In a mapping drone the power board lies just above two lithium packs, and this part carries it, insulated from them. Positions are from the board's centre, x to the right and y forward. Side plates stand 161 mm apart, with windows 16 mm wide and 11 mm high, their corners rounded to 2 mm, at y −22, 0 and 22, whose lower edges are level with the deck's underside. The board, 96 × 59 mm, stands on four 6 mm studs at x ±44, y 19 and −11; two more studs at x ±66, y 52 hold clamps for the packs' leads. A pad of 3 mm foam is glued under the deck from x −54 to 54 and y −37 to 34, with holes only for the heads of the board's four studs. A regulator of 22 × 40 mm sits at x −65, y −15, and four supply leads must pass down near x 66, y −10. Packs are lifted out ahead of y 47, anywhere within 52 mm of the centre. The yearly need is 600.

Nothing conductive should lie between the board and the packs, so the deck is 2 mm polycarbonate sheet, die cut in one stroke.

It fills the 161 mm between the side plates. Three tabs on each side, 11.6 mm wide and 1.8 mm long, enter the plates' windows and rest on their lower edges, so the deck is located before the glue sets. Between the windows' rounded corners those edges are flat for 12 mm, so a deck that lies flat on them is within 0.2 mm of its place fore and aft too.

The front edge stops at y 32, but two ears run on to y 58 to carry the lead clamps. The ears begin 53 mm from the centre, which leaves the packs their way up between them.

Six holes of 6.1 mm take the studs with glue. A 20 × 36 mm window on the right passes the supply leads; the left stays closed, because the regulator is stuck there. Two windows of 30 × 44 mm under the board only save weight. The foam pad closes them toward the packs, so the deck is never fitted without it.

The part in CadQuery (millimetres):

```python
"""Distribution deck."""

import cadquery as cq

BAY_HALF = 82.5
PLATE = 2
PDB_HOLES = (88, 30)
PDB_SCREWS_AT = (0, 4)  # middle of the board's four studs
PDB_DECK_Y, PDB_DECK_EAR = (-37, 32), (53, 79, 58)  # from the board's middle: the deck's ends; sides and front end of the ears that carry the lead clamps
LEAD_CLAMP_AT = (66, 52)
GLUE_GAP = 0.1
STIFFENER_PITCH = 22  # of the windows that take the deck's tabs
POST_D = 6
SIDES = (1, -1)


def grid(size, centre=(0, 0)):
    return [(centre[0] + i * size[0] / 2, centre[1] + j * size[1] / 2) for i in SIDES for j in SIDES]


def windows(points, width, height, radius=3):
    return cq.Workplane("XY").pushPoints(points).rect(width, height).extrude(PLATE).edges("|Z").fillet(radius)


PDB_SCREWS = grid(PDB_HOLES, PDB_SCREWS_AT)
LEAD_CLAMPS = [(side * LEAD_CLAMP_AT[0], LEAD_CLAMP_AT[1]) for side in SIDES]


def distribution_deck():
    (rear, front), (inner, outer, ear), half = PDB_DECK_Y, PDB_DECK_EAR, BAY_HALF - PLATE
    right = [(half, rear), (half, front), (outer, front + 4), (outer, ear), (inner, ear), (inner, front)]

    def rounded(edge):
        """All corners but the shoulders on the outer sides."""
        c = edge.Center()
        return abs(c.x) < inner + 1 or not rear + 1 < c.y < ear - 1

    deck = (
        cq.Workplane("XY")
        .polyline(right + [(-x, y) for x, y in right[::-1]])
        .close()
        .extrude(PLATE)
        .edges("|Z")
        .filter(rounded)
        .fillet(3)
    )
    tabs = cq.Workplane("XY").rarray(1, STIFFENER_PITCH, 1, 3).rect(2 * BAY_HALF - 0.4, 11.6).extrude(PLATE)
    return (
        deck.union(tabs)
        .faces(">Z")
        .workplane(origin=(0, 0, PLATE))
        .pushPoints(PDB_SCREWS + LEAD_CLAMPS)
        .hole(POST_D + GLUE_GAP)
        .cut(windows([(66, -10)], 20, 36))
        .cut(windows([(-19, 0), (19, 0)], 30, 44))
    )


result = distribution_deck()
```
